We need a block that ties a thin ABS side cover to a robot's steel frame; 200 a year for this position.

Datum: the centre hole of a 3 mm frame flange, on its front face; x outboard, y up along the flange, depth measured forward. The flange has a 4.3 mm hole at the datum, a countersunk M3 hole at y = -11 and a 4.5 mm hole at y = 11. Through the last, an M4 screw comes from behind to hold a removable lining.

The cover's inner side is about 32 mm outboard, slightly bowed and leaning 3 degrees. Its edge begins 8 mm forward of the flange, and the lining's rim fills the space behind that edge. No fastener may show on the cover. A visitor's push can put 100 N on this one block. Indoors.

The cover can't be drilled, so the block is bonded to it, and the bond needs a face that follows a bowed, leaning surface. Printing PA12 powder gives that shape without a mould, which suits 200 a year.

The bonding arm is 13 mm thick and 40 mm high, trimmed to the cover's inner surface less 0.12 mm for adhesive. That is about 500 mm² of bond, so 100 N means 0.2 MPa. The arm starts 9 mm forward of the flange, 1 mm inside the cover's edge, and so clears the lining's rim.

A narrow foot, 13 x 35 mm, bridges those 9 mm to the flange. It carries three features in a row: a tapered 4 mm peg that locates it, a hole for an M3 insert that takes its own screw, and one for an M4 insert for the lining. Metal inserts let the lining come off repeatedly. Peg and screw together stop the block turning while the adhesive sets.

The model, in CadQuery:

```python
"""Upper cleat right.

The datum, the flange's centre hole on its front face, lies at x = 119, y = 0, z = 0 of the finished block.
x runs outboard, y up along the flange and z to the rear, so depths forward of the flange are negative.
"""

import math
import cadquery as cq

SIDES = (1, -1)  # above and below the peg
WALL = 3  # formed ABS covers
GLUE = 0.12  # bond line between block and cover
INSERT = {3: (4, 6), 4: (5, 8)}  # hole and length of heat-set inserts
STOUT = 3
BODY_ROWS = [(203, 184, -189, 191, 36, 12, 7), (860, 150, -110, 177, 70, 3, 4)]
BODY_LOW = BODY_ROWS[0][0]
BACK_POINT, BACK_LEAN = (-90, 400), 6
LINING_DEPTH = 14
CLEAT_HEIGHTS, CLEAT_X, CLEAT, CLEAT_PITCH, CLEAT_PEG = (402, 678), 119, (13, 40), 11, (4, 2.5)  # own screw, peg and the lining's screw stand in a row


def tan(degrees):
    return math.tan(math.radians(degrees))


def cos(degrees):
    return math.cos(math.radians(degrees))


def body_row(z):
    low, high = BODY_ROWS
    return tuple(a + (b - a) * (z - low[0]) / (high[0] - low[0]) for a, b in zip(low, high))


BACK = cq.Location(cq.Plane((0, *BACK_POINT), (-1, 0, 0), (0, 1, -tan(BACK_LEAN))))
CLEAT_SPOTS = [(CLEAT_X, (z - BACK_POINT[1]) / cos(BACK_LEAN)) for z in CLEAT_HEIGHTS]


def plan(row, inset=0):
    """A square with bowed sides and round corners."""
    z, half, front, rear, r, side_bow, end_bow = row
    x, y0, y1 = half - r - side_bow, front + r + end_bow, rear - r - end_bow
    centres = [cq.Vector(x, y0, z), cq.Vector(x, y1, z), cq.Vector(-x, y1, z), cq.Vector(-x, y0, z)]
    r, sides, edges = r - inset, [], []
    for a, b, bow in zip(centres, centres[1:] + centres[:1], (side_bow, end_bow) * 2):
        out = (b - a).normalized().cross(cq.Vector(0, 0, 1))
        middle = (a + b) * 0.5
        hub = middle - out * (((b - a).Length ** 2 / 4 - bow**2) / (2 * bow))
        sides.append((a + (a - hub).normalized() * r, middle + out * (bow + r), b + (b - hub).normalized() * r))
    for side, after, centre in zip(sides, sides[1:] + sides[:1], centres[1:] + centres[:1]):
        crown = centre + (side[2] + after[0] - centre * 2).normalized() * r
        edges += [cq.Edge.makeThreePointArc(*side), cq.Edge.makeThreePointArc(side[2], crown, after[0])]
    return cq.Wire.assembleEdges(edges)


def envelope(inset=0, low=BODY_LOW - 12, high=800):
    return cq.Solid.makeLoft([plan(body_row(z), inset) for z in (low, high)], True)


def cleat_place(level):
    return BACK * cq.Location((0, CLEAT_SPOTS[level][1], LINING_DEPTH - WALL - STOUT))


level = 1

behind = LINING_DEPTH - WALL - STOUT + 1
body = cq.Workplane(obj=envelope(WALL + GLUE).moved(cleat_place(level).inverse))
foot = (
    cq.Workplane("XY", origin=(CLEAT_X - 7, 0, -behind - CLEAT[0]))
    .box(80, CLEAT[1], CLEAT[0], centered=(False, True, False))
    .intersect(body)
)
neck = cq.Workplane("XY").center(CLEAT_X, 0).slot2D(2 * CLEAT_PITCH + 13, 13, 90).extrude(-behind)
peg = cq.Solid.makeCone(
    CLEAT_PEG[0] / 2, CLEAT_PEG[0] / 2 - 0.3, CLEAT_PEG[1], cq.Vector(CLEAT_X, 0, 0), cq.Vector(0, 0, 1)
)
part = foot.union(neck).union(cq.Workplane(obj=peg))
for d, side in zip((4, 3), SIDES):
    hole, length = INSERT[d]
    part = part.cut(cq.Workplane("XY").moveTo(CLEAT_X, side * CLEAT_PITCH).circle(hole / 2).extrude(-(length + 2)))

result = part
```
